In a prosthetic thumb, this link joins a sliding nut to a crank, and so bends the thumb. It works on two hardened pins of 2 mm, with their centres 15 mm apart and their axes parallel. At both ends it lies in a slot 1.7 mm wide; the slot's floor is 2.4 mm from the pin's centre at the nut and 2.7 mm at the crank. Fingers pressing back on the thumb's tip with 30 N pull on it with up to 320 N, and opening the thumb pushes on it lightly. It turns on the crank's pin through some 60° at each grip, and only a little on the nut's, in grease but without a seal. The yearly number is 150.

A flat link with two eyes does the job, and the 1.7 mm slots ask for a thin one: 1.5 mm strip leaves 0.1 mm a side. I cut it by laser from hardened spring steel strip, which needs no tool at 150 a year. Both eyes are then reamed in one jig, because the cut edge is too rough for a pivot and the centres must stay at 15 mm. Nickel plating protects it.

The eyes are bored 2.03 mm and have an outside radius of 2.1 mm, 0.3 mm short of the nearer slot floor. Beside each pin, 2 x 1.08 x 1.5 mm of steel carries 320 N at about 99 MPa, low for this strip. Straight sides join the eyes at the full 4.2 mm width. That leaves the eyes as the weakest section and makes the link stiff when it is pushed.

The part in FreeCAD (millimetres):

```python
"""Thumb link."""

import math
import FreeCAD as App
import Part
from FreeCAD import Vector

LINK_T = 1.5
LINK_EYE = 2.1
LINK_BORE = 2.03
THUMB_LINK_L = 15


def lever(a, ra, b, rb):
    """Two discs and the web between their tangents."""
    spread = math.degrees(math.acos((ra - rb) / (b - a).Length))
    way = (b - a).normalize()
    left, right = (App.Rotation(Vector(1, 0, 0), turn).multVec(way) for turn in (spread, -spread))
    edges = [
        Part.Arc(a + left * ra, a - way * ra, a + right * ra).toShape(),
        Part.LineSegment(a + right * ra, b + right * rb).toShape(),
        Part.Arc(b + right * rb, b + way * rb, b + left * rb).toShape(),
        Part.LineSegment(b + left * rb, a + left * ra).toShape(),
    ]
    return Part.Face(Part.Wire(edges))


eyes = [Vector(-LINK_T / 2, 0, 0), Vector(-LINK_T / 2, 0, THUMB_LINK_L)]
link = lever(eyes[0], LINK_EYE, eyes[1], LINK_EYE).extrude(Vector(LINK_T, 0, 0))
for eye in eyes:
    bore = Part.makeCylinder(LINK_BORE / 2, LINK_T + 2, eye - Vector(1, 0, 0), Vector(1, 0, 0))
    link = link.cut(bore)

result = link
Part.show(result)
```
